The steel front of a wafer dryer's bowl needs a coloured facing in its upper left corner, beside the ring that clamps the door seal. It carries no load but is wiped daily and splashed with water. We build 150 machines a year, with one each.

Take the bowl's centre on the steel front as datum, x to the right and y up. The front ends at x = -215 and y = 210. The clamp ring is round, 209.5 mm in radius and 4.8 mm high. The door's lock pin, 11.5 mm across its head, swings in through a slot in the front, 24 mm long in x and 13 mm high, centred at (-132, 193). A flush M6 countersunk screw, its head 13.4 mm across, sits at (-206, 172) and must stay reachable. The shut door's back is 9.3 mm in front of the steel. The front leans back 10°. A hood slides on from behind, its level underside 0.2 mm above the front's top edge, and ends 2 mm in front of the steel.

With no load and 9.3 mm of room, thin sheet is enough: 1.52 mm 5052 aluminium, laser cut flat, painted and stuck on with transfer tape. Tape needs no holes in the bowl's front and leaves nothing standing up to catch a wipe.

The inner edge is an arc of 210 mm radius, 0.5 mm clear of the clamp ring. The plate follows the ring until little is left between it and the front's edges: 16 mm at y = 68 and 9 mm at x = -62, where I cut it off square. The top edge stops 0.5 mm below the front's. On the leaning front, the outer edge of a flush plate would stand 0.26 mm higher than the steel and catch the hood; this one passes 0.4 mm below it.

The lock slot repeats the one behind it, 24 × 13 mm, so the pin has the same room in both. A 14 mm hole clears the screw's head and leaves the screw free to turn. Only 2 mm of metal remains between that hole and the outer edge, which will do on a plate that is taped down all over.

The part in FreeCAD (millimetres):

```python
"""Upper corner plate."""

import FreeCAD as App
import Part
from FreeCAD import Vector

GAUGE_16 = 1.52

BODY_W = 430
FACE_H = 420
CLAMP_R = 209.5
CORNER_Y, CORNER_X = 68, -62
BUTTON_SCREW = (-206, 172)
LOCK_X = -132
LOCK_Y = 193


def drill(d, x, y):
    return Part.makeCylinder(d / 2, GAUGE_16, Vector(x, y, 0))


def lock_slot(length, width):
    r = width / 2
    x1, x2 = LOCK_X - length / 2 + r, LOCK_X + length / 2 - r
    y1, y2 = LOCK_Y - r, LOCK_Y + r
    wire = Part.Wire([
        Part.LineSegment(Vector(x1, y1, 0), Vector(x2, y1, 0)).toShape(),
        Part.Arc(Vector(x2, y1, 0), Vector(x2 + r, LOCK_Y, 0), Vector(x2, y2, 0)).toShape(),
        Part.LineSegment(Vector(x2, y2, 0), Vector(x1, y2, 0)).toShape(),
        Part.Arc(Vector(x1, y2, 0), Vector(x1 - r, LOCK_Y, 0), Vector(x1, y1, 0)).toShape(),
    ])
    return Part.Face(wire).extrude(Vector(0, 0, GAUGE_16))


plate = Part.makeBox(
    CORNER_X + BODY_W / 2,
    FACE_H / 2 - 0.5 - CORNER_Y,
    GAUGE_16,
    Vector(-BODY_W / 2, CORNER_Y, 0),
)
plate = plate.cut(drill(2 * CLAMP_R + 1, 0, 0))
plate = plate.cut(lock_slot(24, 13))
plate = plate.cut(drill(14, *BUTTON_SCREW))

result = plate
Part.show(result)
```
